This is the upper half of a toy quadcopter's battery, which slides into the craft from the tail. Datum: craft's centre, ground z 0, tail +x, mm.

Requirements:
- Lower half: meets it at z 6.3; 22.8 wide from x −13.8 to 30.1, then a head 33.4 wide to x 35.2. It has a tongue 0.5 wide and 0.5 high, 0.55 inside the outline. The joint is permanent.
- Four claws in the bay hold the battery down: undersides z 12.7, reaching in to y ±10.05, at x −9 and 8.5. The front must find its way under them.
- Soft cell, 6 thick, lying on a floor at z 4.75; it may swell by a tenth.
- Socket at the front: its nose is 7 wide, up to z 11.05, and must stay open to the plug.
- Children's handling; 200,000 a year, moulds without side cores.

ABS suits ultrasonic welding to a lower half of the same plastic, and stands up to handling. The case is a plain lid that draws straight.

Its top is at z 12.5, 0.2 mm under the claws: close enough to guide the socket to its pins, loose enough to slide. The wall is 1.05 mm, so the cell has 11.45 − 4.75 = 6.7 mm of height. A 6 mm pouch that swells by a tenth still fits without pressing on the weld.

The two front shoulders are ramped, 0.6 mm down over 1.2 mm, so a battery pushed in slightly high slips under the claws.

A notch in the front wall, 7.2 mm wide, clears the socket's nose. It runs down to the joint, so it needs no side core. Inside the rim, a step 0.5 mm deep takes the lower half's tongue with 0.03 mm to spare, which keeps the outer faces in line while they are welded.

CAD program (CadQuery, mm):

```python
"""Battery case."""

import math
import cadquery as cq

PACK_WALL = 1.05
INSIDE_R = 0.25
RIB_DRAFT = 0.6
SHUT_OFF = 3
PACK_X = -13.8
PACK_HALF = 11.4
PACK_SEAM = 6.3
PACK_TOP = 12.5
PACK = [(PACK_X, PACK_HALF, 1.2), (30.1, PACK_HALF, 0.3), (30.1, 16.7, 0.5), (34.1, 16.1, 2.5), (35.2, 0, 120)]
PACK_EDGE = 0.4
PACK_TONGUE = 0.5
PACK_LEAD = (1.2, 0.6, 3)  # the nose's shoulders ramp in under the claws: (run, drop, width)
SOCKET_NOSE_W = 7


def tan(degrees):
    return math.tan(math.radians(degrees))


def plan(half, inset=0.0, z=0.0):
    """The face inside a half outline and its mirror image, moved in by inset, at height z."""
    corners = [(x, -y, r) for x, y, r in half if y] + half[::-1]
    points, spots = [cq.Vector(x, y, z) for x, y, _ in corners], []
    for k, (_, _, r) in enumerate(corners):
        a = (points[k] - points[k - 1]).normalized()
        b = (points[(k + 1) % len(points)] - points[k]).normalized()
        inward = cq.Vector(0, 0, 1).cross(a + b) * (1 / (1 + a.dot(b)))
        radius = max(r - math.copysign(1, a.cross(b).z) * inset, min(r, 0.6))
        spots.append((points[k] + inward * inset, radius))
    face = cq.Face.makeFromWires(cq.Wire.makePolygon([p for p, _ in spots], close=True))
    for p, r in spots:
        corner = min(face.Vertices(), key=lambda v: (v.Center() - p).Length)
        face = face.fillet2D(r, [corner])
    return face


def pack_half(end, wall=0.0):
    """One half of the pack from its seam up to z = end; with wall, the room in it."""
    below = 1 if wall else 0
    sections = [
        plan(PACK, wall - below * tan(RIB_DRAFT), PACK_SEAM - below),
        plan(PACK, wall + (end - PACK_SEAM - wall) * tan(RIB_DRAFT), end - wall),
    ]
    half = cq.Solid.makeLoft([face.outerWire() for face in sections], True)
    return cq.Workplane(obj=half).edges(">Z").fillet(INSIDE_R if wall else PACK_EDGE)


def socket_notch():
    start, end = PACK_SEAM - 1, PACK_TOP - PACK_WALL - 0.3
    length, width = 2, SOCKET_NOSE_W + 0.2
    grow = 2 * (end - start) * tan(SHUT_OFF)
    return (
        cq.Workplane("XY", origin=(PACK_X + 0.3, 0, start))
        .rect(length + grow, width + grow)
        .workplane(offset=end - start)
        .rect(length, width)
        .loft(ruled=True)
    )


case = pack_half(PACK_TOP).cut(pack_half(PACK_TOP, PACK_WALL))

# step for the base's tongue
step = cq.Solid.extrudeLinear(plan(PACK, PACK_WALL - PACK_TONGUE - 0.03, PACK_SEAM), cq.Vector(0, 0, PACK_TONGUE))
case = case.cut(cq.Workplane(obj=step)).cut(socket_notch())

run, drop, width = PACK_LEAD
for s in (-1, 1):
    case = case.cut(
        cq.Workplane("XZ")
        .workplane(offset=s * PACK_HALF)
        .polyline([(PACK_X, PACK_TOP - drop), (PACK_X + run, PACK_TOP), (PACK_X, PACK_TOP)])
        .close()
        .extrude(width, both=True)
    )

result = case
```
